- Carries one outer suction pad of a vacuum glass lifter.
- Datum: the axis of the pad's 12 mm cross pin. "Inward" is toward the lifter.
- Pad: two ears, 51 mm apart, straddle the arm. Two springs, 20 mm in diameter, press on its glass-side face 52 mm either side of the pin.
- Inward, a 40 mm square steel tube is permanently joined to the arm and ends 410 mm from the pin.
- That tube slides in a socket whose mouth is 607 mm from the pin, or 502 mm with the arm set in. A 4 mm weld bead must fit between arm and socket then.
- Load: 1.23 kN at the pad, in any direction across the arm.
- Crews handle it with bare hands, outdoors.
- 800 a year.

Ears 51 mm apart call for an arm 50 mm wide, and the inner tube calls for a bore just over 40 mm. A 50 × 50 × 4.5 mm square tube gives both: its 41 mm bore slips over the inner tube with 0.5 mm a side. S355 welds well to it.

The arm is sawn to 567 mm. Inward it ends 497 mm from the pin, which leaves 5 mm to the socket for the 4 mm bead when the arm is set in. It overlaps the inner tube by 87 mm. Outward it runs 70 mm past the pin, so the outer spring, which reaches 62 mm, has its full seat.

Bending at the inner end is 1.23 kN × 497 mm = 611 N m, about 57 MPa.

One 12.3 mm hole through both sides takes the pin. The outer edges at both ends are broken by 0.3 mm for the hands and the paint.

The part in FreeCAD (millimetres):

```python
"""Arm. x runs outward along it, from the side of the lifter's frame; the pad's pin lies along y, at x = 850."""

import FreeCAD as App
import Part
from FreeCAD import Vector

TUBE = 50
TUBE_R = 6
ARM_WALL = 4.5  # of sockets and arms
SOCKET_END, ARM_END = 243, 920
INNER_PAD, ARM_PIN, OUTER_PAD = 95, 200, 850
ARM_STEP = ARM_PIN - INNER_PAD  # the arm is drawn out by one hole
ARM_WELD_ROOM = 5  # for the 4 mm fillet round the spigot, when the arm is set in by one hole
ARM_START = SOCKET_END + ARM_STEP + ARM_WELD_ROOM
PIN_HOLE = 12.3
EDGE_BREAK = 0.3  # brushed by hand on the outer edges of both ends, before painting


def rounded_bar(width, height, radius, start, end):
    bar = Part.makeBox(end - start, width, height, Vector(start, -width / 2, -height / 2))
    long_edges = [e for e in bar.Edges if e.BoundBox.XLength > 1]
    return bar.makeFillet(radius, long_edges)


arm = rounded_bar(TUBE, TUBE, TUBE_R, ARM_START, ARM_END)
end_edges = [e for e in arm.Edges if e.BoundBox.XLength < 1]
arm = arm.makeChamfer(EDGE_BREAK, end_edges)

bore = rounded_bar(TUBE - 2 * ARM_WALL, TUBE - 2 * ARM_WALL, TUBE_R - ARM_WALL, ARM_START - 1, ARM_END + 1)
pin_hole = Part.makeCylinder(PIN_HOLE / 2, 2 * TUBE, Vector(OUTER_PAD, -TUBE, 0), Vector(0, 1, 0))

result = arm.cut(bore).cut(pin_hole)
Part.show(result)
```
